- Encloses a motor's encoder to IP67 and holds its receptacle. Datum: bracket rear face z = 0, rearward positive; x right from behind, y up.
- Bracket: 60 mm square, corners hollowed from 20 mm; M2 threads at ±(16.6, 26.4), M2.5 at ±(26.4, -16.6). Flat gasket, 1.5 mm free.
- Bracket screws' 6 mm washers at ±(16.6, -26.4), ±(26.4, 16.6) stay outside; heads reach z = 3.5.
- Lid: flat at z = 19, on a soft bead 1 wide, 2 high; M2.5 screws at ±(26.4, 16.6), (0, 30.6), and two long ones into the bracket's M2.5 threads.
- Encoder: 47 mm diameter to z = 14.9, wire socket to 18.1.
- Receptacle: flange 12.2 x 8.4, centred at x = -15.7, z = 11.2, seated near y = 40, with a foot 9.6 x 7.4 down to y = 35.4; plug screws M2 on 17 x 8.
- A 3 mm hex key passes at (-24.75, 24.75).
- 100 °C; 60,000 yearly.

One moulding has to join a square bracket, a raised receptacle and a lid. V0 PBT with glass stands 100 °C, and 60,000 a year pays for a mould with one slide, which forms the receptacle's pocket.

The walls are 2.5 mm in front and 3 mm at the rear, where the bead's groove needs room. Both seams are 0.4 mm. Hard pads at the screws set them, and at the top lid screw, which has no pad, the end of its insert, set 0.4 mm proud, so tightening cannot crush the seals: the flat gasket is squeezed from 1.5 to 1.2 mm, and the bead from 2 to 1.5 mm.

Four corner reliefs leave the bracket screws outside the seal. A tower rises beside the centre and carries the wires up to the receptacle's block. Its foot is drawn in to x = -22.8, so the hex key just passes. Lid screws and plug screws get holes for brass inserts, since threads in plastic would wear. The M2 and M2.5 inserts are 2.7 and 3.5 mm wide, and in holes of that width their knurls would find nothing to grip. The holes are therefore 0.3 mm smaller, 2.4 and 3.2 mm, so that the hot inserts melt their way in. The plug screws' holes are blind, and 3.8 mm deep for inserts 3 mm long: the other 0.8 mm takes the plastic pushed ahead, and still leaves 0.6 mm of wall to the tower's room. The one ear without a screw is cored out.

The part in CadQuery (millimetres):

```python
"""Encoder housing. Here z is 56 more than in the brief: the bracket's rear face lies at z = 56."""

import math
import cadquery as cq

HOLLOW_AT = 20  # the corners are hollowed from here outward, for the mounting bolts
HOLLOW_R = 5
EAR_R = 3
EAR_NEAR, EAR_FAR = 16.6, 26.4  # the screw in an ear, from the two centre planes
BRACKET_TO = 56  # rear face of the rear bracket
LID_AT = 75
TIE_SCREWS = [(-EAR_NEAR, EAR_FAR), (-EAR_FAR, -EAR_NEAR), (EAR_NEAR, -EAR_FAR), (EAR_FAR, EAR_NEAR)]  # M3, set like a pinwheel
LUG_SCREWS = [(EAR_NEAR, EAR_FAR), (-EAR_NEAR, -EAR_FAR)]  # M2, housing to rear bracket
LONG_SCREWS = [(-EAR_FAR, EAR_NEAR), (EAR_FAR, -EAR_NEAR)]  # M2.5, lid to rear bracket
TOP_SCREW = (0, 30.6)
LID_SCREWS = [TIE_SCREWS[1], TIE_SCREWS[3], TOP_SCREW]  # M2.5, lid to housing
M2, M25 = 2, 2.5
CLEAR = {M2: 2.4, M25: 2.9}
GASKET_GAP = 0.4  # the seams before and behind the housing
REBATE = 0.8
GASKET_LIP = 0.7
BEAD_GROOVE_W, BEAD_GROOVE_DEEP, BEAD_LIP = 1.4, 1.1, 0.65
HOUSING_FROM, HOUSING_TO = BRACKET_TO + GASKET_GAP, LID_AT - GASKET_GAP
LUG_TO = 60.2  # lugs and screw reliefs end here, and the tower begins
MOULD_DRAFT = 1
HOUSING_HALF = 29.9
RELIEF_R = 3.4  # round the heads of the rear cap screws
CUT_X, CUT_Y, CUT_R = 12.6, 23.2, 3.5  # corner that is cut away behind each lug
STEP_W, STEP_TOP = 10.4, 33.7  # raised middle of the top
TOWER_SIDE, TOWER_TOP, TOWER_R = 24.8, 38.7, 1.5
TOWER_FOOT, WAIST_AT, WAIST, WAIST_R = 27.8, 25.4, 22.8, 3.6
BLOCK_AT = (-15.7, 67.2)  # x and z of the encoder receptacle
BLOCK_W, BLOCK_TO, BLOCK_FOOT, BLOCK_TOP, BLOCK_R = 21.6, 73.5, 29.5, 40, 1.5
BLOCK_CREASE, BLOCK_LEAN, BLOCK_SIDE_LEAN = 35, 0.8, 0.25  # front and sides lean in above the crease
WALL, RIM_WALL = 2.5, 3  # the rear part's wall has room for the gasket's groove
TOWER_FLOOR = LUG_TO + WALL
LOBE_AT, LOBE_R = (20.8, 10.6), 5.5  # the wall goes round each ear
EAR_CORE_AT, EAR_CORE_D = (15.2, -25.4), 5
STOP_D = 5.6  # hard pads at the screws, which set the gaskets' squeeze
PLUG_NUTS, PLUG_NUT_D, PLUG_NUT_L = (17, 8), 2.7, 3  # M2 inserts for the encoder plug
LID_NUT_D, LID_NUT_L, LID_NUT_ROOM = 3.5, 4, 11  # M2.5 inserts, on whose ends the lid bears, and their cored holes
NUT_GRIP, NUT_SPARE = 0.3, 0.8  # holes are this much narrower than the hot inserts, and the plug's this much deeper, for the plastic pushed ahead
LID_INSET = 0.25
SIGNAL_SHROUD = (9.6, 7.4, 5.1)
SIGNAL_FLANGE = (12.2, 8.4, 1.6)
SIGNAL_FLANGE_R = 2.1
SIGNAL_FOOT, SIGNAL_FOOT_R, SIGNAL_PLAY = 4.6, 1.2, 0.08


def tan(degrees):
    return math.tan(math.radians(degrees))


def polar(radius, degrees):
    return radius * math.cos(math.radians(degrees)), radius * math.sin(math.radians(degrees))


def turned(corners, degrees):
    """Corners (x, y) or (x, y, radius), turned about the axis."""
    c, s = polar(1, degrees)
    return [(x * c - y * s, x * s + y * c, *rest) for x, y, *rest in corners]


def all_round(corners, count=4):
    return [corner for k in range(count) for corner in turned(corners, 360 * k / count)]


def outline(corners, plane):
    """The closed line through corners (x, y) or (x, y, radius), counterclockwise."""
    points, bends = [cq.Vector(*corner[:2]) for corner in corners], []
    for k, point in enumerate(points):
        radius = corners[k][2] if len(corners[k]) > 2 else 0
        back, on = (points[k - 1] - point).normalized(), (points[(k + 1) % len(points)] - point).normalized()
        half = math.acos(back.dot(on)) / 2
        crown = point + (back + on).normalized() * (radius / math.sin(half) - radius)
        bends.append((point + back * (radius / math.tan(half)), crown, point + on * (radius / math.tan(half))))
    at = bends[-1][2]
    line = cq.Workplane(plane).moveTo(at.x, at.y)
    for start, crown, end in bends:
        if (start - at).Length > 1e-6:
            line = line.lineTo(start.x, start.y)
        if (end - start).Length > 1e-6:
            line = line.threePointArc((crown.x, crown.y), (end.x, end.y))
        at = end
    return line.close()


def station(z):
    return cq.Plane((0, 0, z), (1, 0, 0), (0, 0, 1))


def deck(x, y, z):
    """A plane that faces up, at (x, y, z); its own y runs forward."""
    return cq.Plane((x, y, z), (1, 0, 0), (0, 1, 0))


def drafted_down(wire, depth, draft):
    """The solid from a level wire down to depth below it, where it is narrower by the draft."""
    foot = wire.offset2D(-depth * tan(draft), "intersection")[0].translate(cq.Vector(0, 0, -depth))
    return cq.Workplane(obj=cq.Solid.makeLoft([wire, foot], True))


def cones(spots, z, bottom, top, height):
    """Upright cones that stand on height z; bottom and top are radii."""
    return cq.Workplane("XY").newObject([cq.Solid.makeCone(bottom, top, height, cq.Vector(x, y, z)) for x, y in spots])


def body_corners():
    return all_round([(HOUSING_HALF, HOLLOW_AT, EAR_R), (HOLLOW_AT, HOLLOW_AT, HOLLOW_R), (HOLLOW_AT, HOUSING_HALF, EAR_R)])


def shell_corners():
    """The housing's outline behind the lugs, with the tower cut off at the step's top."""
    half, hollow = HOUSING_HALF, HOLLOW_AT
    cut = [(half, hollow, EAR_R), (hollow + HOLLOW_R / 2, hollow, HOLLOW_R), (hollow + 0.3, CUT_Y, 0.5), (CUT_X, CUT_Y, CUT_R), (CUT_X, half, 0.5)]
    crown = [(STEP_W / 2, half), (STEP_W / 2, STEP_TOP, 0.5)]
    crown += [(-TOWER_SIDE, STEP_TOP, TOWER_R), (-TOWER_SIDE, TOWER_FOOT, 0.5), (-WAIST, WAIST_AT, 2), (-WAIST, hollow, WAIST_R), (-half, hollow, EAR_R)]
    plain = [(half, hollow, EAR_R), (hollow, hollow, HOLLOW_R), (hollow, half, EAR_R)]
    return cut + crown + turned(cut, 180) + turned(plain, 270)


def room_corners():
    """The room in the front of the housing: it goes round the eight ears."""
    wall, (far, near), corner = HOUSING_HALF - WALL, LOBE_AT, 19
    return all_round([(wall, near, 1), (far, near, LOBE_R), (far, corner, 1), (corner, far, 1), (near, far, LOBE_R), (near, wall, 1)])


def mouth_corners():
    """The room behind it, which runs up into the tower and leaves a rim of one width for the lid's gasket."""
    wall, rim, (far, near), small, large = HOUSING_HALF - RIM_WALL, RIM_WALL, LOBE_AT, 0.8, 4.5
    ear = [(wall, near, small), (far, near, LOBE_R - 0.5), (far, CUT_Y - rim, large), (CUT_X - rim, CUT_Y - rim, LOBE_R), (CUT_X - rim, wall, small)]
    boss, right, left, roof, waist = LID_NUT_D / 2 + rim, -STEP_W / 2 - rim, rim - TOWER_SIDE, TOWER_TOP - rim, rim - WAIST
    under, slant = TOP_SCREW[1] - boss, STEP_TOP - rim * tan(22.5)
    tower = [(boss - 1, wall, 2), (boss - 3, under, large), (-boss, under, 2.5), (-boss, slant + right + boss, 1), (right, slant, 3), (right, roof, small), (left, roof, small),
             (left, TOWER_FOOT + 1, 2), (waist, WAIST_AT + 1, large), (waist, near, large + 0.5), (-wall, near, small)]
    return ear + tower + turned(ear, 180) + [(x, -y, r) for x, y, r in ear[::-1]]


def relief(x, y, radius):
    """The corner of an ear round the screw at (x, y), open to the outside."""
    sx, sy = math.copysign(1, x), math.copysign(1, y)
    x0, y0, x1, y1 = x - sx * radius, y - sy * radius, x + sx * 2 * radius, y + sy * 2 * radius
    return [(x0, y0, radius), (x1, y0), (x1, y1), (x0, y1)][::int(sx * sy)]


def block_plan(y, lean=0.0, inset=0.0):
    """The block of the encoder receptacle at height y, seen from above: it narrows toward the rear."""
    front, length = BLOCK_W / 2 - inset, BLOCK_TO - LUG_TO
    rear = front - length * tan(MOULD_DRAFT / 2)
    return outline([(-rear, -length, BLOCK_R), (rear, -length, BLOCK_R), (front, -lean, BLOCK_R), (-front, -lean, BLOCK_R)], deck(BLOCK_AT[0], y, LUG_TO))


def front_rebate():
    """The front gasket's seat: it runs inside all eight screws."""
    inset = GASKET_LIP
    half, near, far, hollow = HOUSING_HALF - inset, EAR_NEAR - RELIEF_R - inset, EAR_FAR - RELIEF_R - inset, HOLLOW_AT - inset
    return outline(all_round([(half, near, 0.5), (far, near, RELIEF_R + inset), (far, hollow, 0.5), (hollow, far, 0.5), (near, far, RELIEF_R + inset), (near, half, 0.5)]),
                   station(HOUSING_FROM))


def bead_line(outward=0.0):
    """The middle line of the lid's gasket and its groove, or a line beside it."""
    return outline(mouth_corners(), station(HOUSING_TO)).offset2D(BEAD_LIP + BEAD_GROOVE_W / 2 + outward)


block_x, block_z = BLOCK_AT

# the front layer follows the frame, less four reliefs
layer = cq.Face.makeFromWires(outline(body_corners(), station(LUG_TO)).val())
reliefs = [cq.Face.makeFromWires(outline(relief(x, y, RELIEF_R), station(LUG_TO)).val()) for x, y in TIE_SCREWS]
layer = layer.cut(*reliefs).Faces()[0]
housing = drafted_down(layer.outerWire(), LUG_TO - HOUSING_FROM, MOULD_DRAFT)
housing = housing.union(outline(shell_corners(), station(LUG_TO)).extrude(HOUSING_TO - LUG_TO, taper=MOULD_DRAFT))

left, right, top = -STEP_W / 2 - LID_INSET, -TOWER_SIDE + LID_INSET, TOWER_TOP - LID_INSET
housing = housing.union(
    outline([(right, BLOCK_FOOT), (left, BLOCK_FOOT), (left, top, TOWER_R), (right, top, TOWER_R)], station(BLOCK_TO - BLOCK_R))
    .extrude(HOUSING_TO - BLOCK_TO + BLOCK_R)
)  # the tower's rim, which the lid closes
housing = housing.union(block_plan(BLOCK_FOOT).extrude(BLOCK_CREASE - BLOCK_FOOT))
block_head = cq.Solid.makeLoft([block_plan(BLOCK_CREASE).val(), block_plan(BLOCK_TOP, BLOCK_LEAN, BLOCK_SIDE_LEAN).val()], True)
housing = housing.union(cq.Workplane(obj=block_head))
for z, height, spots in ((HOUSING_FROM, -GASKET_GAP, LUG_SCREWS + LONG_SCREWS), (HOUSING_TO, GASKET_GAP, LONG_SCREWS + LID_SCREWS[:2])):
    housing = housing.union(cq.Workplane(station(z)).pushPoints(spots).circle(STOP_D / 2).extrude(height))

housing = housing.cut(outline(room_corners(), station(HOUSING_FROM)).extrude(TOWER_FLOOR - HOUSING_FROM, taper=MOULD_DRAFT / 2))
housing = housing.cut(drafted_down(outline(mouth_corners(), station(HOUSING_TO)).val(), HOUSING_TO - TOWER_FLOOR, MOULD_DRAFT / 2))
housing = housing.cut(front_rebate().extrude(REBATE))
housing = housing.cut(
    bead_line(BEAD_GROOVE_W / 2).extrude(-BEAD_GROOVE_DEEP)
    .cut(bead_line(-BEAD_GROOVE_W / 2).extrude(-BEAD_GROOVE_DEEP))
)

housing = (
    housing
    .cut(cones(LUG_SCREWS + LONG_SCREWS, BRACKET_TO, CLEAR[M2] / 2 + 0.05, CLEAR[M2] / 2, LUG_TO - BRACKET_TO))
    .cut(cones(LONG_SCREWS, BRACKET_TO, CLEAR[M25] / 2, CLEAR[M25] / 2 - 0.05, LUG_TO - BRACKET_TO))
    .cut(cones(LONG_SCREWS, LUG_TO, CLEAR[M25] / 2 - 0.05, CLEAR[M25] / 2 + 0.1, LID_AT - LUG_TO))
    .cut(cq.Workplane(station(LID_AT)).pushPoints(LID_SCREWS).circle((LID_NUT_D - NUT_GRIP) / 2).extrude(-LID_NUT_L))
    .cut(cones(LID_SCREWS, LID_AT - LID_NUT_ROOM, CLEAR[M25] / 2 - 0.15, CLEAR[M25] / 2, LID_NUT_ROOM))
    # the one ear without a screw is cored out
    .cut(cones([EAR_CORE_AT], TOWER_FLOOR, EAR_CORE_D / 2 - 0.15, EAR_CORE_D / 2, HOUSING_TO - TOWER_FLOOR))
)

top = deck(block_x, BLOCK_TOP, block_z)
housing = housing.cut(
    cq.Workplane(top)
    .rect(SIGNAL_FLANGE[0] + 2 * SIGNAL_PLAY, SIGNAL_FLANGE[1] + 2 * SIGNAL_PLAY)
    .extrude(-SIGNAL_FLANGE[2])
    .edges("|Y").fillet(SIGNAL_FLANGE_R)
)
housing = housing.cut(
    cq.Workplane(top)
    .rect(SIGNAL_SHROUD[0] + 4 * SIGNAL_PLAY, SIGNAL_SHROUD[1] + 4 * SIGNAL_PLAY)
    .extrude(-SIGNAL_FOOT - 1)
    .edges("|Y").fillet(SIGNAL_FOOT_R)
)
housing = housing.cut(
    cq.Workplane(top)
    .rarray(*PLUG_NUTS, 2, 2)
    .circle((PLUG_NUT_D - NUT_GRIP) / 2)
    .extrude(-PLUG_NUT_L - NUT_SPARE)
)

result = housing
```
